Rear half of a pocket inhaler's housing. Positions (x, y) run from the base's centre, seen from the front; depths run back from the seam.

The front shell brings 1.8 mm pegs at (−11.6, 4.9), (18.6, 4.9), (−24, 38), (−6, 59) and (14.3, 52.1), and 3.8 mm wide split clips, barbed at depth 6.5, at x −6 and 13 (base), −16 and 13.5 (top). The last two pegs also hold a 1.2 mm chassis web, centred on the seam.

A 6.64 mm shaft turns at (−24.3, 51.5). Its springy rider, 9.4 mm out at depth 7.9 to 9, starts at −137 degrees. From 10 degrees past its start, anticlockwise, lift it 1.4 mm forward, hold it there to 112 degrees, then let it return freely. A 20 mm lever cheek covers this area.

Cap jaws, 3.8 mm wide with 1.6 mm mouths, turn at x ±4.2, y 68.4, depth 14.6, and stop at 175 degrees. A door with 2.16 mm bores turns at (−18.5, 2.3). The front shell's rim laps 0.6 mm into this one. A 15 mm wide blister strip coils round (3.5, 27.5), its rear edge at depth 5.4, and its spent end runs down behind the door. The lever's latch, 12 mm wide across the seam, hooks in at (27.4, 50.5), and its 13 mm wide piercer dips in at (0, 66.6). Yearly: 2,000,000.

The shell is moulded in ABS and parted at the seam, so sockets, bosses and ribs all lie along the draw. The walls are about 1.4 mm. Sockets of 1.96 mm take the pegs, and notches in base and top have ledges at depth 6.4 for the clips' barbs. Those ledges and the teeth over the door lie across the draw, so slides in the mould form them.

A pillar in the eye of the strip's coil meets the front shell's at the seam and keeps a hard grip off the strip. For this it runs on through the 0.6 mm recess of the lap. Cut back with the recess, it would stop 0.6 mm short, while the ribs leave the strip only 0.5 mm in all, so a grip could pinch the strip first.

The rider's path is the hard part. A ledge 1 mm thick, from depth 7.6 to 8.6, holds the rider 1.4 mm forward; its ends slope like ramps. After the drop the rider springs back and returns beneath, pressed only 0.7 mm down. That underside can't be formed from the seam, so the mould reaches it through a window in the wall, which the lever's cheek hides.

The cap turns on 2.6 mm pins between fins. Flats 2.1 mm apart let the 1.6 mm jaw mouths snap on at half open only; at either end of travel they face the full 2.6 mm. The fins' heels stop the cap at 175 degrees. A 2 mm journal carries the door, and a small cone gives it a detent.

The part in build123d (millimetres):

```python
"""Rear shell, lying flat: x to the right, y up the inhaler, z toward the front, so depths are negative z. Most of it is built back upward, then mirrored."""

from functools import cache
from math import acos, degrees, radians, sqrt, tan
from build123d import *

LOW = (Align.CENTER, Align.CENTER, Align.MIN)
wall = 1.4
gap = 0.25
draft = 0.6
core_draft = 1
lean = tan(radians(draft))
half, step = 13, 11.5  # half thickness; the same where cap and door lap over
right_c, right_r, right_crown, right_corner = Vector(-31.5, 37.5), 65, 32, 4
left_c, left_r, left_corner = Vector(23.4, 37.5), 59, 3
scoop_angle, scoop_r, scoop_deep, scoop_crown = 19, 28, 0.75, 150
saddle_y, saddle_r = 99.6, 33  # the curve on which the cap's rim sits
arch_c, arch_r, arch_from, arch_to, end_slope, end_r = Vector(0, 39.2), 29.5, 36, 109, 19, 1.2
pivot, hub_r, lobe_r = Vector(-24.3, 51.5), 10, 6.2
divider_r, lug_x, lug_y, seam_gap, edge_r = 53, -32.3, 35, 0.3, 0.5
label_deep, label_low, label_top, label_corner = 0.35, 3.6, 59, 4.5
notch_w = 4.6
neck, neck_wall, drum_r, bearing_d = 10.95, 1.1, 9.9, 6.8  # between the lever's cheeks
lap, chute_x, chute_top, teeth_z = 0.6, -29.7, 42.5, (3, 5.5, 8)
peg_d = 1.8
post_d = 2.5
boss_d = 3.7
web = 1.2
gate_room, thrust_r = 0.6, 4.2  # room for the gates' vestiges on lever and wheel; the wheel's thrust boss
corner_pegs, arch_peg, pillar_r = [(-11.6, 4.9), (18.6, 4.9), (-24, 38)], (-6, 59), 2.6
clips = [(-6, 2, -1), (13, 2, -1), (-16, 60, 1), (13.5, 60, 1)]  # x, a height inside base or top, and the way out
clip_long = 6.5
clip_w = 3.8
deck_y = 71
socket_l = 12
latch_x = 26.4
latch_t = 1
latch_w = 12
keeper_y = 50.5
strip_w = 15
strip_z = 2.1
foil = 0.2
pocket_w = 10.2
pocket_deep = 2.5
coil_c = Vector(3.5, 27.5)
guide_r = 27.3
guide_from = 42
nose_r = 8
rail = 1.1
vanes = 4
tip_angle = 28
vane_rest = -74.5
hold_r = 7.45
leaf_low = -9
leaf_t = 1.1
dog_angle = 55
rider_w = 2.4
track_in, track_out, lift, dip, ramp, lift_at, lost_motion = 8.45, 9.75, 1.4, 0.7, 50, 10, 22
door_t = 1.2
door_top = 38
door_foot = -16.3
door_waist = (-20.2, 21)
door_pivot = Vector(-18.5, 2.3)
stub_d = 2
stub_high = 1.05
knuckle_r = 1.7
tab_x = -24.6
slit_w = 2.1
detent_y = 24
cap_rows = [(64, 26, 13.1), (70, 24.2, 13), (74.5, 21.8, 12.7), (79, 18.8, 12), (83, 15.6, 11), (86.3, 12.6, 9.6)]
cap_swing = 175
bead_z = 11.2
hinge_back, hinge_y, hinge_d, hinge_flats, fin_r, fin_w = 14.6, 68.4, 2.6, 2.1, 2.1, 1.4
jaw_r = 2.5
jaw_off = 0.3
jaw_x = 4.2
jaw_w = 3.8
catch_root = 8


def polar(r, angle):
    return Vector(r, 0).rotate(Axis.Z, angle)


arch_end = arch_c + polar(arch_r, arch_from)
lid_y = arch_c.Y + guide_r + foil / 2
floor_r = guide_r - pocket_deep - 0.5
rails = (strip_z - pocket_w / 2 - 0.3, strip_z + pocket_w / 2 + 0.3)
nose_off = guide_r - nose_r
nose_c = arch_c + polar(nose_off, guide_from)
chassis_pegs = [arch_peg, (nose_c.X, nose_c.Y)]
pegs = corner_pegs + chassis_pegs
leaf_top = leaf_low + leaf_t
ramp_run = 1 / tan(radians(ramp))
track_low, track_top = leaf_top - dip, leaf_low + lift
coupling_home = vane_rest - (tip_angle + dog_angle) / 2 + 1 - lost_motion  # where the rider starts, -137 degrees
drop_at = lost_motion + 360 / vanes
track_from = coupling_home + lift_at + degrees((rider_w / 2 - dip * ramp_run) / track_out)
track_to = coupling_home + drop_at - degrees(rider_w / 2 / track_out)
hinge_reach, hinge_top = jaw_x + jaw_w / 2 + gap + fin_w, hinge_y + fin_r + gap


def level(y):
    """A sketch plane across the inhaler at height y; its own y runs toward the back."""
    return Plane((0, y, 0), x_dir=(1, 0, 0), z_dir=(0, 1, 0))


def radial(centre, way=1):
    """A sketch plane for revolving about a centre: radius, then z."""
    return Plane(centre, x_dir=(way, 0, 0), z_dir=(0, -way, 0))


def block(x0, x1, y0, y1, z0, z1):
    return Solid.make_box(x1 - x0, y1 - y0, z1 - z0, Plane((x0, y0, z0)))


def sector(centre, r0, r1, a0, a1):
    """A piece of a ring."""
    with BuildSketch() as shape:
        with Locations(centre):
            Polygon((0, 0), *[polar(2 * r1, a) for a in (a0, (a0 + a1) / 2, a1)], align=None)
            Circle(r1, mode=Mode.INTERSECT)
            Circle(r0, mode=Mode.SUBTRACT)
    return shape.sketch


def end_y(x):
    """Height of the sloping face on which the lever's free end shuts."""
    return arch_end.Y + (x - arch_end.X) * tan(radians(end_slope))


@cache
def barrel(inset=0):
    """The outer form that shells, lever and door share, or that form less a wall."""
    with BuildPart() as form:
        for centre, way, r, crown, corner in ((right_c, -1, right_r, right_crown, right_corner), (left_c, 1, left_r, left_r, left_corner)):
            with BuildPart():
                with BuildSketch(radial(centre, way)) as side:
                    Rectangle(r + 1, 2 * (half - inset), align=(Align.MIN, Align.CENTER))
                    with Locations(Location((r - crown, 0), 180)):
                        Circle(crown - inset, mode=Mode.INTERSECT)
                    fillet([v for v in side.vertices() if v.X > r / 2], corner - inset)
                revolve(axis=Axis(centre, (0, 0, 1)))
                with Locations((-way * 25, centre.Y)):
                    Box(50, 84, 3 * half, mode=Mode.INTERSECT)
        centre = right_c + polar(right_r - scoop_deep + scoop_r, scoop_angle)
        with BuildSketch(radial(centre)):  # thumb scoop
            Rectangle(2 * scoop_r, 3 * half, align=(Align.MIN, Align.CENTER))
            with Locations((scoop_r + scoop_crown, 0)):
                Circle(scoop_crown - inset, mode=Mode.SUBTRACT)
        revolve(axis=Axis(centre, (0, 0, 1)), mode=Mode.SUBTRACT)
    return form.part


@cache
def saddle(grow=0):
    """All that lies above the cap's seat."""
    with BuildPart() as form:
        with BuildSketch(Plane.XY.rotated((-30, 0, 0))):
            with Locations(Location((0, saddle_y), 90)):
                Circle(saddle_r + grow)
        revolve(axis=Axis.X, revolution_arc=60)
    return form.part


def outline(inset=0):
    """The housing along its seam; the barrel trims it left and right."""
    arch_left = arch_c + polar(arch_r, arch_to)
    far_left, foot = arch_left + polar(40, arch_to + 90), door_foot + 0.1
    divider_top = (left_c.X - sqrt(divider_r**2 - (left_c.Y - lug_y) ** 2), lug_y)
    divider_low = (foot, left_c.Y - sqrt(divider_r**2 - (left_c.X - foot) ** 2))
    with BuildSketch() as shape:
        with BuildLine():
            Polyline(divider_low, (foot, 0), (45, 0), (45, end_y(45)), arch_end)
            CenterArc(arch_c, arch_r, arch_from, arch_to - arch_from)
            Polyline(arch_left, far_left, (far_left.X, door_top), (lug_x, door_top), (lug_x, lug_y), divider_top)
            RadiusArc(divider_top, divider_low, -divider_r)
        make_face()
        fillet(shape.vertices().sort_by_distance(arch_end)[0], end_r)
        if inset:
            offset(amount=-inset)
    return shape.sketch


def cheek_zone(grow=0):
    """Where the shells are recessed for the lever's cheeks: round the hub, then back round a lobe."""
    r, to_arch = hub_r + gap, arch_c - pivot
    a, b, d = r + lobe_r, arch_r - lobe_r, to_arch.length
    turn = degrees(acos((a * a + d * d - b * b) / (2 * a * d))) - to_arch.get_angle(Vector(1, 0))
    lobe_top = pivot + polar(a, turn) + polar(lobe_r, arch_to + 6)
    run_out = lobe_top + polar(2.4, arch_to - 84)
    with BuildSketch() as shape:
        with BuildLine():
            CenterArc(pivot, r, -90, 90 + turn)
            RadiusArc(pivot + polar(r, turn), lobe_top, lobe_r)
            Polyline(lobe_top, run_out, (run_out.X, 80), (-50, 80), (-50, pivot.Y - r), (pivot.X, pivot.Y - r))
        make_face()
        if grow:
            offset(amount=grow, kind=Kind.INTERSECTION)
    return shape.sketch


def door_zone(grow=0):
    """Where the shells are recessed for the door's flanks."""
    with BuildSketch() as shape:
        with BuildLine():
            edge = ThreePointArc((door_foot, -3), door_waist, (lug_x + 0.3, door_top))
            Polyline(edge @ 1, (-45, door_top), (-45, -3), edge @ 0)
        make_face()
        if grow:
            offset(amount=grow, kind=Kind.INTERSECTION)
    return shape.sketch


def label_shape():
    with BuildSketch() as shape:
        with BuildLine():
            by_hub = CenterArc(pivot, hub_r + 2.8, 0, -52)
            corners = [(-21.2, 37.4), (-9.5, label_low), (17.2, label_low), (17.8, label_top), ((by_hub @ 0).X, label_top)]
            widest = (27.8, right_c.Y)
            Line(by_hub @ 1, corners[0])
            ThreePointArc(corners[0], (-13.2, 22), corners[1])
            Line(corners[1], corners[2])
            TangentArc(widest, corners[2], tangent=(0, -1))
            TangentArc(widest, corners[3], tangent=(0, 1))
            Polyline(corners[3], corners[4], by_hub @ 0)
        make_face()
        fillet([shape.vertices().sort_by_distance(c)[0] for c in corners], label_corner)
    return shape.sketch


@cache
def housing(inset, front):
    """One half of the housing as a solid, from the seam up; with an inset, the room in it."""
    with BuildPart() as form:
        with BuildSketch():
            add(outline(inset))
            if inset > wall / 2:  # chute for the spent strip
                with Locations((chute_x, chute_top)):
                    Rectangle(15, chute_top - lug_y + 0.2, align=Align.MAX)
        extrude(amount=half + 1, taper=core_draft if inset else draft)
        add(barrel(inset), mode=Mode.INTERSECT)
        with Locations(pivot):
            Cone(drum_r - inset, drum_r - inset - step * lean, step, align=LOW)
        extrude(Pos(0, 0, neck - inset * neck_wall / wall) * cheek_zone(inset), 5, mode=Mode.SUBTRACT)
        extrude(Pos(0, 0, step - inset) * door_zone(inset), 5, mode=Mode.SUBTRACT)
        if front:  # ledge for the cap's rim
            add(saddle(inset) & block(-20, 20, 55, 80, step - inset, 20), mode=Mode.SUBTRACT)
        if not inset:
            fillet([e for e in form.edges() if e.bounding_box().max.Y < 0.2 and e.center().Z > 1 and e.center().X > door_foot + 1], edge_r)
    return form.part


def seam(inset, front):
    return -housing(inset, front).faces().sort_by(Axis.Z)[0]


def shell_windows(front):
    """Openings for the piercer and the lever's latch, and for the cap's catch or its hinge jaws."""
    with BuildPart() as cut:
        with BuildSketch(Plane.XY.offset(-2)):
            with Locations((-0.65, lid_y + 1.4)):  # the piercer swings in from the left
                Rectangle(socket_l + 3.7, 6)
        extrude(amount=2 + (step if front else half) - wall - 0.3, taper=draft)
        with BuildSketch(Plane.XY.offset(-2)):
            with Locations((latch_x + gap, end_y(latch_x))):  # with room for the latch to bend
                Rectangle(latch_t + 2, 5)
        extrude(amount=2 + latch_w / 2 + 0.4, taper=draft)
        if front:
            add(block(-notch_w / 2, notch_w / 2, arch_c.Y + floor_r - 1.5, deck_y, 9, half - wall))
        else:
            add([block(x - jaw_w / 2 - gap, x + jaw_w / 2 + gap, hinge_y - jaw_r - jaw_off - gap, deck_y, 9, half) for x in (-jaw_x, jaw_x)])
    return cut.part


def tear_notches():
    """Scallops that leave bevelled teeth on the edge over the door"""
    with BuildPart() as cut:
        with Locations(*[Location((lug_x - 0.5, door_top, z), (0, -90, 0)) for z in teeth_z]):
            Cone(0.6, 1.2, 3.2, align=LOW)
    return cut.part


def clip_notches(reach=8):
    """Notches in the rear shell's base and top, each with two ledges for a clip's barbs"""
    with BuildPart() as cut:
        for x, y, way in clips:
            with BuildSketch(level(y).shift_origin((x, y, 0))):
                w, under = clip_w / 2 + 0.1, clip_long - 0.1
                side = [(w, -1), (w, under), (w + 0.7, under), (w + 0.7, under + 2.2)]
                Polygon(*side, *[(-u, v) for u, v in reversed(side)], align=None)
            extrude(amount=way * reach)
    return cut.part


def shell(front):
    """What both shells have, built with the outside upward."""
    rim, floor = seam_gap if front else 0, half - 1
    with BuildPart() as room:
        add(housing(wall, front))
        extrude(Pos(0, 0, -1) * seam(wall - 0.08, front), 1 + rim + 0.01, taper=1)
        extrude(Pos(0, 0, half - wall - label_deep) * label_shape(), 1, mode=Mode.SUBTRACT)  # the wall stays even under the label
        with BuildSketch(Plane.XY.offset(floor)):  # ribs that guide the coil's edge
            with Locations(coil_c), PolarLocations(pillar_r - 0.4, 6, 15):
                Rectangle(19, 1.05, align=(Align.MIN, Align.CENTER))
        extrude(amount=strip_w / 2 + gap + (strip_z if front else -strip_z) - floor, taper=draft, mode=Mode.SUBTRACT)
        with BuildSketch(Plane.XY.offset(floor)):  # pillars meet in the coil's eye, so that a grip can't pinch the strip
            with Locations(coil_c):
                Circle(pillar_r)
                Circle(pillar_r - 1.15, mode=Mode.SUBTRACT)
        extrude(amount=-floor, taper=draft, mode=Mode.SUBTRACT)
        if front:  # ribs that keep the strip on the vanes
            with BuildSketch(Plane.XY.offset(neck - 0.5)):
                with Locations(pivot), PolarLocations(hold_r, 3, 105, 105):
                    Rectangle(1.9, 1.1, align=(Align.MIN, Align.CENTER))
            extrude(amount=1 - neck, taper=draft, mode=Mode.SUBTRACT)
            with Locations((pivot.X, pivot.Y, neck - neck_wall - gate_room)):  # thrust boss: it keeps the gate on a vane's end off the wall
                Cone(thrust_r, thrust_r + 0.2, neck_wall, align=LOW, mode=Mode.SUBTRACT)
        with BuildSketch(Plane.XY.offset(floor)):  # keeper for the latch; wall between coil and spent strip
            with Locations((latch_x + latch_t + 0.02, keeper_y - 0.1)):
                Rectangle(6, 1.25, align=Align.MIN)
            with Locations((chute_x + 0.2, lug_y + 0.5)):
                Rectangle(1.2, chute_top - lug_y - 0.5, align=Align.MIN)
        extrude(amount=-floor - 0.8, taper=draft, mode=Mode.SUBTRACT)
        with BuildSketch(Plane.XY.offset(floor)):  # rib that keeps the chassis from tilting
            with Locations((catch_root + 1.2, arch_c.Y + floor_r - 1.4)):
                Rectangle(1.05, 3.6)
        extrude(amount=(bead_z if front else rail - rails[0] + 0.1) - floor, taper=draft, mode=Mode.SUBTRACT)
        with Locations(*[(x, y, web / 2) for x, y in pegs]):
            r = (post_d if front else boss_d) / 2
            Cone(r, r + step * lean, step, align=LOW, mode=Mode.SUBTRACT)
    with BuildPart() as piece:
        add(housing(0, front))
        with BuildPart():  # the door's knuckle
            with BuildSketch():
                with Locations(door_pivot):
                    Circle(knuckle_r)
                    Rectangle(2.8, 2.2, rotation=38, align=(Align.MIN, Align.CENTER))
            extrude(amount=step, taper=draft)
            add(barrel(door_t + 0.35), mode=Mode.INTERSECT)
        if front:  # lapped seam with a shadow gap
            split(bisect_by=Plane.XY.offset(rim))
            extrude(Pos(0, 0, -lap) * seam(lap + 0.05, front), lap + rim + 0.2)
        else:
            extrude(seam(lap, front), lap, mode=Mode.SUBTRACT)
            with Locations(coil_c):  # stock for the pillar, which runs on through the lap's recess to the seam
                Cylinder(pillar_r, lap, align=LOW)
        for hollow in (room.part, shell_windows(front), tear_notches()):
            add(hollow, mode=Mode.SUBTRACT)
        with Locations(pivot):
            Cylinder(bearing_d / 2, half, align=LOW, mode=Mode.SUBTRACT)
        with BuildPart():  # journal on which the door turns, bevelled on the side from which the door clicks on
            with Locations((door_pivot.X, door_pivot.Y, step - 1)):
                Cylinder(stub_d / 2, 1 + stub_high, align=LOW)
            split(bisect_by=Plane((door_pivot.X - stub_d / 2, 0, step + 0.25), z_dir=(0.8, 0, -1)))
        extrude(Pos(0, 0, half - label_deep) * label_shape(), label_deep + 0.1, taper=-35, mode=Mode.SUBTRACT)
    return piece.part


def track_window():
    """The opening, hidden by the lever's cheek, through which the mould forms the track's underside"""
    return extrude(Pos(0, 0, track_low) * sector(pivot, track_in - 0.1, track_out, track_from - 1, track_to + 1), -half - track_low, taper=-draft, mode=Mode.PRIVATE)


def cam_track():
    """A ledge on a curved wall. The coupling's rider climbs onto it, drops off its end after a full stroke, and returns beneath it"""
    with BuildPart() as track:
        extrude(Pos(0, 0, track_low) * sector(pivot, track_in, track_out + 0.3, track_from - 4, track_to + 4), track_top - track_low)
        for angle, way, z in ((lift_at, 1, leaf_top), (drop_at, -1, track_top)):  # its ends slope like the rider's
            slope = Plane((0, way * rider_w / 2, z), z_dir=(0, way, -way * ramp_run))
            split(bisect_by=Plane(Location(pivot, coupling_home + angle) * slope.location))
        extrude(Pos(0, 0, track_top) * sector(pivot, track_out - 0.05, track_out + 1, track_from - 4, track_to + 4), 0.4 - neck - track_top, taper=-draft)
    return track.part


with BuildPart() as piece:
    add(shell(False))
    with Locations(*[(x, y, web / 2) for x, y in pegs]):  # sockets for the pegs
        Cone(peg_d / 2 + 0.08, peg_d / 2 + 0.08 - 11 * lean, 11, align=LOW, mode=Mode.SUBTRACT)
    with Locations((pivot.X, pivot.Y, neck)):  # relief that passes the gate on the rim of the lever's rear cheek
        Cylinder(hub_r + gate_room, half - neck, align=LOW, mode=Mode.SUBTRACT)
    with Locations((tab_x - slit_w / 2, detent_y, step)):  # detent for the door
        Cone(1.25, 0.35, 0.9, align=LOW)
    with BuildPart():  # the cap's hinge: each pin lies between two fins, whose heels stop the open cap near its crown
        with BuildSketch(Plane.YZ.shift_origin((0, hinge_y, hinge_back))):
            face, over = half - hinge_back, hinge_top - hinge_y
            heel_y, _, heel_z = cap_rows[3]
            heel = [Vector(p).rotate(Axis.Z, cap_swing) for p in ((over, face + 0.7), (heel_y - hinge_y, heel_z - hinge_back))]
            Polygon((-14, face - 0.6), (0.6, face - 0.6), (0.6, 1.2), *heel, heel[1] + Vector(-1, -0.3), align=None)
            Circle(fin_r)
        extrude(amount=hinge_reach + 1, both=True)
        with BuildSketch(Plane.XY.offset(half - 1)):
            with Locations(*[(x + side * (hinge_reach - jaw_x - fin_w / 2), hinge_y) for x in (-jaw_x, jaw_x) for side in (-1, 1)]):
                Rectangle(fin_w - 0.1, 30)
        extrude(amount=7, taper=draft, mode=Mode.INTERSECT)
        for x in (-jaw_x, jaw_x):  # the flats let the jaws on only while the cap stands half open
            with BuildSketch(Plane.YZ.shift_origin((0, hinge_y, hinge_back)).offset(x)):
                Circle(hinge_d / 2)
                Rectangle(hinge_flats, hinge_d + 1, mode=Mode.INTERSECT)
            extrude(amount=jaw_w / 2 + 0.5, both=True)

result = piece.part.mirror(Plane.XY) + cam_track() - track_window() - clip_notches()
```
